Six motor leads, four of 3.6 mm and two of 2 mm, pass through the folding joint of a drone's arm, and this part lines the fixed half so that they can slide and bend there when the arm folds by 95°. Measured outward from the end face of the arm's root block, the fixed half has a 20 mm bore from −2.5 mm to 17.5 mm, where its face is set back from the joint's parting face at 24 mm; its spigot sits in a 23 mm seat in the block, 4.3 mm deep, behind which a 20 mm hole leads on through a wall that ends at −6 mm. The part goes in before block and joint are screwed together, must stay put without attention and must not touch the moving half; 240 are needed a year.

Leads that are dragged over a metal edge at every fold will chafe, so both ends of the bore need smooth, round mouths. Acetal slides well and turns cleanly from rod.

The bore is 17.4 mm, which leaves a 1.2 mm wall inside an outside diameter of 19.8 mm, loose in the 20 mm hole. Both mouths are rounded to 0.8 mm. The bush runs from −8.5 mm, 2.5 mm past the block's wall, to 23.7 mm, 6.2 mm out of the fixed half's bore and 0.3 mm short of the parting face, so the leads touch plastic all the way through the bore.

The spigot and the floor of the seat leave a gap of 4.3 − 2.5 = 1.8 mm. A flange of 22.4 mm diameter and 1.5 mm thickness is caught in it with 0.3 mm of play. That holds the bush without glue or a press fit, and it can be replaced by drawing out the leads and unscrewing the fixed half.

CAD program (FreeCAD, mm):

```python
"""Cable bush."""

import math
import FreeCAD as App
import Part
from FreeCAD import Vector

HINGE_S = 24
JOINT_BORE = 20
ROOT_PILOT_L = 2.5
ROOT_SEAT = 4.3
LINER_BORE = 17.4
LINER_BACK = -8.5
LINER_GAP = 0.3
LINER_ROUND = 0.8
LINER_FLANGE = (22.4, 1.5)
LINER_PLAY = 0.2


def turned(outline):
    """A body of revolution from (radius, place along the axis) corners."""
    points = [Vector(along, r, 0) for r, along in outline]
    face = Part.Face(Part.makePolygon(points + points[:1]))
    return face.revolve(Vector(0, 0, 0), Vector(1, 0, 0), 360)


def bush_outline(d, mouth, flange, back):
    """From the mouth at the joint's face, over a flange, to the far end."""
    out = math.copysign(0.3, back - mouth)
    shank = [(d / 2 - 0.3, mouth), (d / 2, mouth + out), (d / 2, flange[0]), (LINER_FLANGE[0] / 2, flange[0]), (LINER_FLANGE[0] / 2, flange[1])]
    return shank + [(d / 2, flange[1]), (d / 2, back - out), (d / 2 - 0.3, back)]


def bush(outline):
    """The bush turned from its outline, with both mouths of the bore rounded for the leads."""
    liner = turned([(LINER_BORE / 2, outline[0][1]), *outline, (LINER_BORE / 2, outline[-1][1])])
    mouths = [e for e in liner.Edges if isinstance(e.Curve, Part.Circle) and abs(e.Curve.Radius - LINER_BORE / 2) < 1e-6]
    return liner.makeFillet(LINER_ROUND, mouths)


LINER_RIB = [(side * LINER_FLANGE[1] - ROOT_PILOT_L - ROOT_SEAT) / 2 for side in (1, -1)]
ROOT_BUSH = bush_outline(JOINT_BORE - LINER_PLAY, HINGE_S - LINER_GAP, LINER_RIB, LINER_BACK)


def make_cable_bush():
    return bush(ROOT_BUSH)


result = make_cable_bush()
Part.show(result)
```
